A welding robot's wire feeder stands on a steel tray, which four M6 screws hold to the arm. If a fault puts welding voltage, about 100 V, on the tray, none may pass through the screws into the arm. One of these parts at each screw keeps screw and tray apart. A plastic strip already insulates the tray from below.

Requirements, from the tray's top face:

- the tray is 3 mm thick, with 9.4 mm holes;
- a steel washer, 28 mm across, lies on top of the part, under the screw's head;
- the feeder's floor, 2 mm thick, lies on the tray with a 32 mm hole round each screw;
- each screw is tightened to 5 N m, pulls about 4.2 kN, and must stay tight for years beside a warm motor;
- 1,600 pieces a year.

The screw must be insulated from the hole's edge and from the tray's face, so the part is a shouldered bush. Its 9 mm shank lines the 9.4 mm hole, and the 6.4 mm bore leaves a 1.3 mm wall round the screw. The shank is 2.8 mm long, 0.2 mm less than the tray's thickness, so the collar and not the shank takes the clamping force.

The collar matches the washer at 28 mm and stays 2 mm clear of the feeder's floor all round. On the tray it bears on 546 mm², so 4.2 kN makes 7.7 MPa. At 3 mm thick it lifts the washer 1 mm above the floor's top.

A soft thermoplastic would creep under steady load and let the screw go slack. Phenolic laminate creeps far less and insulates well. It is turned from rod, shank first, then parted off and faced. At 1,600 a year that needs no mould.

The model, in CadQuery:

```python
"""Tray bush."""

import cadquery as cq

LEAD_IN = 0.5
TRAY_BUSH = (28, 3, 9)
BUSH_BORE = 6.4
TRAY_T = 3

C = LEAD_IN
BUSH_TIP = 0.2 - TRAY_T


def make_tray_bush():
    return (
        cq.Workplane("XY")
        .circle(TRAY_BUSH[0] / 2)
        .extrude(TRAY_BUSH[1])
        .union(
            cq.Workplane("XY", origin=(0, 0, BUSH_TIP))
            .circle(TRAY_BUSH[2] / 2)
            .extrude(TRAY_BUSH[1] - BUSH_TIP)
            .faces("<Z")
            .chamfer(C)
        )
        .faces(">Z")
        .workplane(origin=(0, 0, 0))
        .hole(BUSH_BORE)
    )


result = make_tray_bush()
```
